The rod carries an air cylinder's force from the piston to the customer's fitting. Distances start at its outer tip. The fitting needs M10 x 1.25 for 22 mm, up to a shoulder. Behind that the rod slides in a 12 mm lined bush and a polyurethane wiper seal; when retracted, the cap's face is at 28.5 mm. The piston's front face seats at 74.5 mm. Piston and cover are 13.5 mm long together with 8 mm holes, and an O-ring 8 x 1.5 mm seals inside them. A 1.6 mm washer and a 6.8 mm M8 nut, tightened to 9.5 N m, clamp them. Nothing may reach beyond 97.7 mm. Thrust is 1,257 N, the stops pull with 2.8 kN, and 40 N can act sideways at the tip, 68 mm ahead of the bush's centre. A fitter must be able to hold the rod with a spanner. Damp air is likely. Quantity: 5,000 a year.

Damp air and a sliding seal call for a stainless bar, so I take 420, bought tempered with 600 MPa yield. Both ends are turned and threaded, and the running face is ground to 11.97 mm.

The side load bends the rod by 40 x 68 = 2,720 N mm, only 16 MPa. The M8 end is the weak place. Its thread relief is 6.3 mm across, or 31 mm². The nut's clamp of 5.9 kN plus the full 2.8 kN pull would make 280 MPa.

The piston's seat is 7.96 mm across and smooth, so the O-ring seals on it. The rod ends at 97.3 mm, 0.9 mm past the nut.

Spanner flats, 10 mm across, start at the front shoulder and are 5 mm long. They end before 28.5 mm, so the wiper never runs on them. A 30° ramp behind them lifts the seal's lips out when the cap is slid on.

The model, in CadQuery:

```python
"""Piston rod."""

import math
import cadquery as cq

STROKE = 30
LENGTH = 45.5 + STROKE  # over the caps
LEAD_ANGLE = 30  # lead-ins that a seal or the bush passes
SEAT_AT = 13.5
BUFFER_T = 2.5
STOP_AT = SEAT_AT + BUFFER_T
PISTON_L = LENGTH - STROKE - 2 * STOP_AT  # with its cover
ROD_D = 12
ROD_GROUND_D = ROD_D - 0.03  # f8
ROD_OUT = 6.5  # shoulder ahead of the front face, rod in
END_D = 10
END_L = 22
END_RELIEF_D = 8.2
THREAD_RELIEF_W = 2.5
THREAD_CHAMFER = 0.9
ROD_LEAD = 1
FLATS_AF, FLATS_L = 10, 5
RAMP_AF = 11.2  # from here a ramp lifts the wiper's lips out of the flats when the cap is fitted
STUB_D = 8
STUB_L = 22.8
STUB_SEAT_D = STUB_D - 0.04
STUB_RELIEF_D = 6.3
PISTON_Y = STOP_AT + STROKE
TIP_Y = -ROD_OUT - END_L
SHOULDER_AT = PISTON_Y - TIP_Y
ROD_L = SHOULDER_AT + STUB_L


def rise(length, angle=LEAD_ANGLE):
    """How far a slope of that length and angle stands off the axis."""
    return length * math.tan(math.radians(angle))


def half_section(*corners):
    """Half of a round piece's section, from its corners as (diameter, z)."""
    return cq.Workplane("XZ").polyline([(d / 2, z) for d, z in corners]).close()


end_relief = END_L - THREAD_RELIEF_W
stub_thread = SHOULDER_AT + PISTON_L
stub_relief = stub_thread - THREAD_RELIEF_W
flats_end, ramp_top = END_L + FLATS_L, RAMP_AF + 2 * rise(ROD_LEAD)
rod = (
    half_section((0, 0), (END_D, 0), (END_D, end_relief), (END_RELIEF_D, end_relief), (END_RELIEF_D, END_L),
                 (ROD_GROUND_D - 2 * rise(ROD_LEAD), END_L), (ROD_GROUND_D, END_L + ROD_LEAD), (ROD_GROUND_D, SHOULDER_AT),
                 (STUB_SEAT_D, SHOULDER_AT), (STUB_SEAT_D, stub_relief), (STUB_RELIEF_D, stub_relief),
                 (STUB_RELIEF_D, stub_thread), (STUB_D, stub_thread), (STUB_D, ROD_L), (0, ROD_L))
    .revolve(360, (0, 0, 0), (0, 1, 0))
    .faces("<Z or >Z").edges().chamfer(THREAD_CHAMFER)
)

# Spanner flats with their ramps
flat = (
    half_section((FLATS_AF, END_L), (FLATS_AF, flats_end), (RAMP_AF, flats_end), (ramp_top, flats_end + ROD_LEAD), (ramp_top, END_L))
    .extrude(ROD_D / 2, both=True)
)
for turn in (0, 180):
    rod = rod.cut(flat.rotate((0, 0, 0), (0, 0, 1), turn))

result = rod
```
